- Outer half of a toy's wheel gearbox; holds the motor and carries the axle.
- Origin on the axle, 8 mm out from the toy's middle; x fore-and-aft, y up, z outward, mm.
- Shafts: 3 mm axle at y 0; 2 mm gear pins at y 11.5 and 23, ending at z 14.5.
- Gears, tip radius: 9.4, 9.4 and 7.5; hubs end at z 12.6. Pinion, radius 2.5, at y 32.
- Motor: 20 x 15 x 25, flats top and bottom, 6 mm boss, front at z 15.5.
- Inner cover meets it at z 4; 2.3 tapping screws at x ±11.2, y 22.
- Toy's base: screw posts at x ±16.2, z 12.4, tops at y 4; a rib at z 15.8, below the axle, backs the case.
- The toy's other gearbox props the inner cover at y 23 when this one tilts.
- A sliding fork, x ±9.5, z 20.4 to 24, top y 10.1, must not lift.
- Wheel: an eccentric within 6 mm of the axle from z 19.6, a 36.6 mm rim from z 25, the 40 mm tyre from z 26; its load is 55 N upward at z 30.
- Greased, indoors. 200,000 yearly, two per toy.

The wheel pulls this case upward off its posts, and a steel axle turns in it, so I want a tough plastic that also serves as a bearing: PA6, moulded.

The gear room follows the train with about 0.5 mm round the large gears and 1.3 mm walls. The axle runs in a 3.2 mm bore, 6.5 mm long, carried in a tube that reaches out to z 19.3, close to the wheel. Blind bores hold the free ends of the gear pins.

A cup 14 mm deep fits round the motor and its flats, so it can't turn. A shelf below it passes 0.25 to 0.28 mm over the fork and holds it down.

Each ear takes half of 55 N, 4.9 mm from the wall. At 2 mm thick and 5.7 wide, that is about 36 MPa from the lift alone. The load also stands 17.6 mm outside the posts and tilts the gearbox with 0.97 N·m. Alone, the ears would be twisted at about 80 MPa of shear, too much for PA6; the other gearbox and the base's rib take the tilt instead, with about 30 N each. The ears have open slots instead of holes, so gear room, cup and ears all mould in a straight pull.

The part in FreeCAD (millimetres):

```python
"""Gear case."""

import math
import FreeCAD as App
import Part
from FreeCAD import Vector

PILOT_D = 1.84
CLEAR_D = 2.6
BOSS_D = 4.8
RIDE = 4.0  # height above the floor of the toy's own zero, from which AXLE_Z and SLIDER_Z count
WHEEL_D = 40.0
GEARBOX_X = 8.0
AXLE_Z = WHEEL_D / 2 - RIDE
MODULE = 0.5
PINION_TEETH, FIRST_TEETH, SECOND_TEETH, OUTPUT_TEETH = 8, (28, 10), (36, 10), 36
SECOND_Y = MODULE * (SECOND_TEETH[1] + OUTPUT_TEETH) / 2
FIRST_Y = SECOND_Y + MODULE * (FIRST_TEETH[1] + SECOND_TEETH[0]) / 2
MOTOR_Y = FIRST_Y + MODULE * (PINION_TEETH + FIRST_TEETH[0]) / 2
SHAFT_SLIP = 2.05
GEAR_PIN_Z = 0.5
GEAR_PIN_L = 14.0
HUB_D = 4.4
AXLE_RUN = 3.2
AXLE_HUB_D = 5.8
COVER_Z = (2.5, 4.0)
CASE_Z = (14.0, 15.5)
CUP_Z = 29.5
BEARING_Z = 19.3
HUB_Z = (5.1, 12.6)
GEAR_ROOM = [(-9.9, 0), [(0, -9.9)], (9.9, 0), (9.9, 13), (7.9, 25), (3.4, 34.3), [(0, 35.6)], (-3.4, 34.3), (-7.9, 25), (-9.9, 13)]
CASE_WALL, CASE_SCREW_AT, EAR_AT, EAR_Y = 1.3, (11.2, 22), (16.2, 12.4), (4.0, 6.0)
MOTOR_D = 20.0
MOTOR_FLATS = 15.0
MOTOR_BOSS_D = 6.0
BEARING_D = 6.4
SLIDER_Z = (23.6, 26.1)
FORK_X = (28.4, 32.0)
FORK_END = 9.5
FRONT = App.Placement(Vector(0, 0, 0), App.Rotation(Vector(1, 0, 0), 90))


def tan(angle):
    return math.tan(math.radians(angle))


def contour(outline, z=0.0, inset=0.0):
    """The closed wire of an outline at height z, moved inward by inset."""
    marked = [(Vector(*q), isinstance(p, list)) for p in outline for q in (p if isinstance(p, list) else [p])]
    count = len(marked)
    chords = [marked[(k + 1) % count][0] - p for k, (p, _) in enumerate(marked)]
    hand = math.copysign(1, sum(p.cross(chord).z for (p, _), chord in zip(marked, chords)))

    def tangent(k):
        return (chords[k - 1] / chords[k - 1].Length ** 2 + chords[k] / chords[k].Length ** 2).normalize()

    moved = []
    for k, (p, curved) in enumerate(marked):
        sides = []
        for chord, j in ((chords[k - 1], k - 1), (chords[k], (k + 1) % count)):
            heading = chord / chord.Length
            if curved:
                heading = tangent(k)
            elif marked[j][1]:
                heading = heading * (2 * tangent(j).dot(heading)) - tangent(j)
            sides.append(Vector(0, 0, hand).cross(heading))
        m, n = sides
        moved.append(p + (m + n) * (inset / (1 + m.dot(n))) + Vector(0, 0, z))
    edges, run = [], [moved[0]]
    for p, (_, curved) in zip(moved[1:] + moved[:1], marked[1:] + marked[:1]):
        run.append(p)
        if not curved:
            curve = Part.LineSegment(*run) if len(run) == 2 else Part.Arc(*run)
            edges.append(curve.toShape())
            run = [p]
    return Part.Wire(edges)


def pad(outline, levels, at=App.Placement()):
    """An outline lofted through levels (height, inset): draft, chamfers and steps."""
    solid = Part.makeLoft([contour(outline, z, inset) for z, inset in levels], True, True)
    return solid.transformed(at.toMatrix())


def prism(outline, z0, z1, draft, at=App.Placement(), inset=0.0):
    """An outline drawn from z0 to z1, narrowing on its way by the draft."""
    if not draft:
        solid = Part.Face(contour(outline, z0, inset)).extrude(Vector(0, 0, z1 - z0))
        return solid.transformed(at.toMatrix())
    return pad(outline, [(z0, inset), (z1, inset + abs(z1 - z0) * tan(draft))], at)


def oblong(x0, x1, y0, y1):
    return [(x0, y0), (x1, y0), (x1, y1), (x0, y1)]


def block(x0, x1, y0, y1, z0, z1, draft):
    return prism(oblong(x0, x1, y0, y1), z0, z1, draft)


def post(centre, d, z0, z1, draft=0.7):
    """A round boss or core pin, d across at z0."""
    height, base, way = abs(z1 - z0), Vector(centre[0], centre[1], z0), Vector(0, 0, z1 - z0)
    if not draft:
        return Part.makeCylinder(d / 2, height, base, way)
    return Part.makeCone(d / 2, d / 2 - height * tan(draft), height, base, way)


def pilot(centre, z, way, depth):
    """The core hole of a tapping screw, from z up or down."""
    return post(centre, PILOT_D, z, z + way * depth, 0.55)


def bore(centre, d, z0, z1, lead=0.3):
    """A parallel seat from z0 to z1, with a lead-in at z0."""
    way = Vector(0, 0, math.copysign(1, z1 - z0))
    base = Vector(centre[0], centre[1], z0)
    mouth = Part.makeCone(d / 2 + lead, d / 2, lead, base, way)
    seat = Part.makeCylinder(d / 2, abs(z1 - z0) - lead, base + way * lead, way)
    return mouth.fuse(seat)


def motor_outline(grow):
    r, flat = MOTOR_D / 2 + grow, MOTOR_FLATS / 2 + grow
    x = math.sqrt(r * r - flat * flat)
    return [(x, -flat), [(r, 0)], (x, flat), (-x, flat), [(-r, 0)], (-x, -flat)]


GEAR_AXES = [(0, 0), (0, SECOND_Y), (0, FIRST_Y)]
HUBS = list(zip(GEAR_AXES, (AXLE_HUB_D, HUB_D, HUB_D)))
CASE_SCREWS = [(s * CASE_SCREW_AT[0], CASE_SCREW_AT[1]) for s in (1, -1)]

split, (low, high) = COVER_Z[1], CASE_Z
motor = App.Placement(Vector(0, MOTOR_Y, 0), App.Rotation())

case = prism(GEAR_ROOM, high, split, 0.8, inset=-CASE_WALL - 0.1)
case = case.fuse([post(c, BOSS_D + 0.1, high, split) for c in CASE_SCREWS]).removeSplitter()
case = case.fuse(pad(motor_outline(CASE_WALL + 0.3), [(low, 0.02), (high, 0), (CUP_Z, 0.15)], motor)).removeSplitter()
ears = [block(s * 10.5, s * (EAR_AT[0] + 3), *EAR_Y, high, EAR_AT[1] - 2.6, 0.55) for s in (1, -1)]
case = case.fuse([post(GEAR_AXES[0], BEARING_D, high, BEARING_Z)] + ears).removeSplitter()
shelf = SLIDER_Z[1] + 0.2 - AXLE_Z
case = case.fuse(block(-FORK_END, FORK_END, shelf, shelf + 1.6, high, FORK_X[1] - GEARBOX_X, 0.55)).removeSplitter()  # holds the slider's fork down
case = case.cut(prism(GEAR_ROOM, split, low, 0.7, inset=-0.05)).removeSplitter()
case = case.fuse([post(c, d, low, HUB_Z[1] + 0.2) for c, d in HUBS]).removeSplitter()
case = case.cut(pad(motor_outline(0.12), [(high, 0), (CUP_Z - 0.4, -0.13), (CUP_Z, -0.45)], motor)).removeSplitter()
case = case.cut([post((0, MOTOR_Y), MOTOR_BOSS_D + 0.05, low, high, 0), bore(GEAR_AXES[0], AXLE_RUN, HUB_Z[1] + 0.2, BEARING_Z)]).removeSplitter()
shafts = [bore(c, SHAFT_SLIP, HUB_Z[1] + 0.2, GEAR_PIN_Z + GEAR_PIN_L + 0.2) for c in GEAR_AXES[1:]]
case = case.cut(shafts + [pilot(c, split, 1, 9.5) for c in CASE_SCREWS]).removeSplitter()
# The ears are slotted, so that they mould without a slide
slots = []
for x in (EAR_AT[0], -EAR_AT[0]):
    slot = [
        (x - CLEAR_D / 2 - 0.1, EAR_AT[1] - 4),
        (x + CLEAR_D / 2 + 0.1, EAR_AT[1] - 4),
        (x + CLEAR_D / 2, EAR_AT[1]),
        [(x, EAR_AT[1] + CLEAR_D / 2)],
        (x - CLEAR_D / 2, EAR_AT[1]),
    ]
    slots.append(prism(slot, -EAR_Y[1] - 1, 1 - EAR_Y[0], 0, FRONT))
case = case.cut(slots).removeSplitter()

result = case
Part.show(result)
```
